Design the housing that keeps dust and splashes off the brake and encoder behind each wheel motor, and brings their leads and the motor's own out.

Datum: the motor's rear face and axis. The motor is a plain 58 mm cylinder with three M3 threads evenly spaced on a 40 mm circle, one of them straight below the axis. The brake, 46 across, ends 25 back. The encoder's posts, on the same circle, start 28 back and are 11.5 long. Three long M3 screws pass through encoder and brake into the motor, and must hold a 1.5 mm sensing gap. A 9.5 mm magnet holder spins on the axis. An M16 x 1.5 socket points up, 16 back, seated 47 above the axis. A flat lid on a 1.5 mm gasket shuts the rear and has to come off with the drive in place.

Beyond 30 back, stay within 30 either side of the axis; nothing beyond 60 back. Gravel hits it. Four a year.

The screws clamp whatever lies between brake and encoder, and that sets the sensing gap. So this is a 3 mm web in solid 6061-T6, because plastic would creep under the screws. For four pieces, milling from bar in three set-ups needs no mould.

The motor's plain case centres the cap: a 58.2 mm bore slides 14 mm over it. A groove in that bore holds a 2 mm O-ring in a 1.6 mm gland, so it is squeezed by 20%. The web has a 28 mm opening for the magnet holder, and a slot up which the leads pass.

Behind the motor the body shrinks from 65 to 52 mm, with a 47.5 mm bore round the brake, and so fits the narrow space. A 30 mm wide box on top gives the leads a 20 mm wide room under the socket's thread. Inner corners of the outline have a 6.5 mm radius for the cutter.

Six M3 threads for the lid stand on stops 1.2 mm high. The lid seats on these, so the gasket is pressed from 1.5 to 1.2 mm everywhere and the screws can't bow the lid.

CAD program (FreeCAD, mm):

```python
"""Motor cap. Shuts in brake and encoder only. The motor's case centres it, and the three screws in the motor's end clamp its web on the brake.
The motor's axis is z, and its rear face lies at z = -161; back is toward -z, and y is up."""

import math
import FreeCAD as App
import Part
from FreeCAD import Vector

CLEAR = {3: 3.4, 4: 4.5, 5: 5.5, 6: 6.6, 8: 8.4}
PITCH = {3: 0.5, 4: 0.7, 5: 0.8, 6: 1, 8: 1.25}
MOTOR_Z = -121
MOTOR_D = 58
MOTOR_L = 40
BRAKE_Z = MOTOR_Z - MOTOR_L
BRAKE_L = 25
BRAKE_PCD = 40
BRAKE_END, CAP_WEB_T, CAP_WEB_BORE = BRAKE_Z - BRAKE_L, 3, 28  # the cap's web lies on the brake's back
ENCODER_Z = BRAKE_END - CAP_WEB_T
CAP_MOUTH, CAP_STEP, CAP_END, CAP_D, CAP_TAIL_D = -147, -164, -203, 65, 52
CAP_BORE, CAP_SEAT, CAP_TAIL_BORE, CAP_LEAD_IN, CAP_CORNER = MOTOR_D + 0.2, BRAKE_Z - 0.5, 47.5, 0.8, 6.5
CAP_TOWER, CAP_TOWER_Z, CAP_TOWER_R = (30, 47), -157, 4  # width and height of the lead box
CAP_ROOM, CAP_ROOM_Z = (20, 42), -160  # and of the room in it
O_RING_Z = -152
O_RING_GROOVE = 2.8
O_RING_GLAND = 1.6
LID_LUG_R = 29.3
LID_LUG_D = 6.2
LID_LUG_ANGLES = (45, -45, 135, -135)
LID_STOP_D = 6
CAP_TAP = 8
GASKET_T = 1.5
GASKET_SQUEEZE = 0.3
LID_Z = CAP_END - GASKET_T + GASKET_SQUEEZE  # the lid seats on six stops, so that the screws can't bow it
SOCKET_Z = -177
SOCKET_D = 16
Y = Vector(0, 1, 0)
Z = Vector(0, 0, 1)
SIDES = (1, -1)


def ring_of(radius, count, start=0):
    return [Vector(radius * math.cos(a), radius * math.sin(a), 0) for a in (math.radians(start + 360 * k / count) for k in range(count))]


def hole(at, along, d, depth, tap=0):
    """A drilled hole; tap is the depth of its thread, which is drawn at the major diameter d."""
    if not tap:
        return Part.makeCylinder(d / 2, depth, at, along)
    thread = Part.makeCylinder(d / 2, tap, at, along)
    if tap < depth:
        core = d - PITCH.get(d, 1.5)
        return thread.fuse(Part.makeCylinder(core / 2, depth, at, along))
    return thread


def turned(profile):
    """A body of revolution about z from its (radius, z) outline."""
    points = [Vector(r, 0, z) for r, z in profile]
    face = Part.Face(Part.makePolygon(points + points[:1]))
    return face.revolve(Vector(0, 0, 0), Z, 360)


BRAKE_SCREWS = ring_of(BRAKE_PCD / 2, 3, 30)
LID_LUGS = [p for angle in LID_LUG_ANGLES for p in ring_of(LID_LUG_R, 1, angle)]
LID_SCREWS = [Vector(side * (CAP_TOWER[0] / 2 - CAP_TOWER_R), CAP_TOWER[1] - CAP_TOWER_R, 0) for side in SIDES] + LID_LUGS
CAP_END_HOLES = ([hole(p + Z * LID_Z, Z, 3, CAP_TAP + 3, tap=CAP_TAP) for p in LID_SCREWS]
                 + [hole(p + Z * ENCODER_Z, Z, CLEAR[3], CAP_WEB_T) for p in BRAKE_SCREWS])
SOCKET_HOLE_L = CAP_TOWER[1] - CAP_ROOM[1] + CAP_CORNER
CAP_CROSS_HOLES = [hole(Vector(0, CAP_TOWER[1], SOCKET_Z), -Y, SOCKET_D, SOCKET_HOLE_L, tap=SOCKET_HOLE_L)]


def toward(centre, radius, target):
    """The point of a circle that lies toward the target."""
    return centre + (target - centre).normalize() * radius


def short_arc(centre, radius, start, end):
    """Start, middle and end of an arc of less than half a turn."""
    return (start, toward(centre, radius, (start + end) * 0.5), end)


def cap_outline(d, lugs=()):
    """A round of that diameter with the lead box on top and lugs for the lid's screws, blended to the cutter's radius."""
    r, x, y = d / 2, CAP_TOWER[0] / 2, CAP_TOWER[1]
    axis = Vector(0, 0, 0)

    # the rounds down the right side, and the cutter's centres where it touches two neighbours
    rounds, cutters = [], []
    reach, grip = r + CAP_CORNER, LID_LUG_D / 2 + CAP_CORNER
    for angle in lugs:
        if abs(angle) < 90:
            swing = math.degrees(math.acos((reach**2 + LID_LUG_R**2 - grip**2) / (2 * reach * LID_LUG_R)))
            rounds += [(ring_of(LID_LUG_R, 1, angle)[0], LID_LUG_D / 2), (axis, r)]
            cutters += ring_of(reach, 1, angle + swing) + ring_of(reach, 1, angle - swing)
    rounds = rounds or [(axis, r)]

    # the first cutter touches the lead box
    centre, radius = rounds[0]
    cutter_x = x + CAP_CORNER
    cutter_y = centre.y + math.sqrt((radius + CAP_CORNER)**2 - (cutter_x - centre.x)**2)
    cutters = [Vector(cutter_x, cutter_y, 0)] + cutters[1:]

    corner = Vector(x - CAP_TOWER_R, y - CAP_TOWER_R, 0)
    top, shoulder = Vector(corner.x, y, 0), Vector(x, corner.y, 0)
    at = Vector(x, cutter_y, 0)
    strokes = [short_arc(corner, CAP_TOWER_R, top, shoulder), (shoulder, at)]
    for k, (centre, radius) in enumerate(rounds):
        touch = toward(centre, radius, cutters[k])
        strokes.append(short_arc(cutters[k], CAP_CORNER, at, touch))
        if k + 1 < len(rounds):
            at = toward(centre, radius, cutters[k + 1])
            strokes.append(short_arc(centre, radius, touch, at))

    # clockwise from the top: down the right side, round the bottom and up the left side
    left = [[Vector(-p.x, p.y, 0) for p in reversed(stroke)] for stroke in reversed(strokes)]
    bottom = (touch, Vector(0, -r, 0), Vector(-touch.x, touch.y, 0))
    edges = []
    for points in [(Vector(-top.x, y, 0), top)] + strokes + [bottom] + left:
        curve = Part.LineSegment(*points) if len(points) == 2 else Part.Arc(*points)
        edges.append(curve.toShape())
    return Part.Face(Part.Wire(edges))


def cap_room():
    """Here the leads of motor, brake and encoder turn up into the socket."""
    r, length = CAP_ROOM[0] / 2, CAP_ROOM[1]
    a, b, c, d = Vector(r, r, 0), Vector(r, length - r, 0), Vector(-r, length - r, 0), Vector(-r, r, 0)
    return Part.Face(Part.Wire([
        Part.LineSegment(a, b).toShape(),
        Part.Arc(b, Vector(0, length, 0), c).toShape(),
        Part.LineSegment(c, d).toShape(),
        Part.Arc(d, Vector(0, 0, 0), a).toShape(),
    ]))


wide, slim, groove, web = CAP_BORE / 2, CAP_TAIL_BORE / 2, MOTOR_D / 2 + O_RING_GLAND, CAP_WEB_BORE / 2
low, high = O_RING_Z - O_RING_GROOVE / 2, O_RING_Z + O_RING_GROOVE / 2

tail = cap_outline(CAP_TAIL_D, LID_LUG_ANGLES).translated(Z * CAP_END).extrude(Z * (CAP_STEP - CAP_END))
body = cap_outline(CAP_D).translated(Z * CAP_STEP).extrude(Z * (CAP_TOWER_Z - CAP_STEP))
mouth = Part.makeCylinder(CAP_D / 2, CAP_MOUTH - CAP_TOWER_Z, Z * CAP_TOWER_Z)
mouth.rotate(Vector(0, 0, 0), Z, 90)
stops = [Part.makeCylinder(LID_STOP_D / 2, CAP_END - LID_Z, p + Z * LID_Z) for p in LID_SCREWS]
cap = tail.multiFuse([body, mouth] + stops).removeSplitter()

cap = cap.cut(turned([(0, CAP_END), (slim, CAP_END), (slim, ENCODER_Z), (web, ENCODER_Z), (web, BRAKE_END), (slim, BRAKE_END), (slim, CAP_SEAT), (wide, CAP_SEAT),
                      (wide, low), (groove, low), (groove, high), (wide, high), (wide, CAP_MOUTH - CAP_LEAD_IN), (wide + CAP_LEAD_IN, CAP_MOUTH),
                      (0, CAP_MOUTH)]))
cap = cap.cut(cap_room().translated(Z * CAP_END).extrude(Z * (CAP_ROOM_Z - CAP_END)))
for tool in CAP_END_HOLES + CAP_CROSS_HOLES:
    cap = cap.cut(tool)

result = cap.removeSplitter()
Part.show(result)
```
